Heat from one bank of Peltier modules, 321 W, must pass from a flat aluminium base into room air through these fins. The base is 253 mm high and 114 mm wide and may reach about 60 °C in a room of up to 35 °C; two fans draw filtered air across its width. Measured from the base's surface, a duct wall stands at 46.5 mm, and air should not find an easy way round the fins. Clamp washers begin 45.5 mm from the base's vertical centre line on one side, while the other side is free to the edge. The chiller is carried by hand, so weight counts, and 4,000 packs are needed a year.

With 25 K between base and room, 321 W calls for a lot of surface in little depth. One hundred fins of 45.5 × 90 mm give 100 × 2 × 0.0455 × 0.09 = 0.82 m². Such thin, tall fins cool toward their tips: with 220 W/mK for the metal, mL = 0.0455 × √(2 × 20 / (220 × 0.0004)) = 0.97, and tanh(0.97) / 0.97 makes them about 77% effective. The surface then has to shed 321 / (0.77 × 0.82 × 25) = 20 W/m²K, and more as the air warms on its way, so the capacity is to be tested.

I fold the pack from one 0.4 mm strip of 1050 aluminium. This nearly pure grade conducts well and is soft enough to fold. The thin strip keeps the pack light, and the folds space the fins without separate parts.

The pitch is 2.5 mm, which leaves 2.1 mm air gaps running straight across the base. Every second gap is closed at the foot by a flat crest. These crests give about 49 × 2.9 × 90 = 12,800 mm² for bonding to the base with filled epoxy.

The height leaves 1 mm to the duct wall, so little air slips past. The 90 mm length clears the washers by 0.5 mm.

The model, in CadQuery:

```python
"""Fin pack. Folded strip, bonded to the base

The base's surface is z = 0, x runs up the base, and the base's vertical centre line lies at y = 45.
"""

import cadquery as cq

FIN_T, FIN_PITCH, FIN_H, FIN_L, FINS = 0.4, 2.5, 45.5, 90, 100
FIN_SPAN = (FINS - 1) * FIN_PITCH + FIN_T

result = (
    cq.Workplane("XZ", origin=(-FIN_T / 2, 0, 0))
    .rect(FIN_SPAN, FIN_H, centered=False)
    .extrude(-FIN_L)
    .pushPoints([(FIN_T + k * FIN_PITCH, FIN_T * (k % 2)) for k in range(FINS - 1)])
    .rect(FIN_PITCH - FIN_T, FIN_H - FIN_T, centered=False)
    .cutBlind(-FIN_L)
)
```
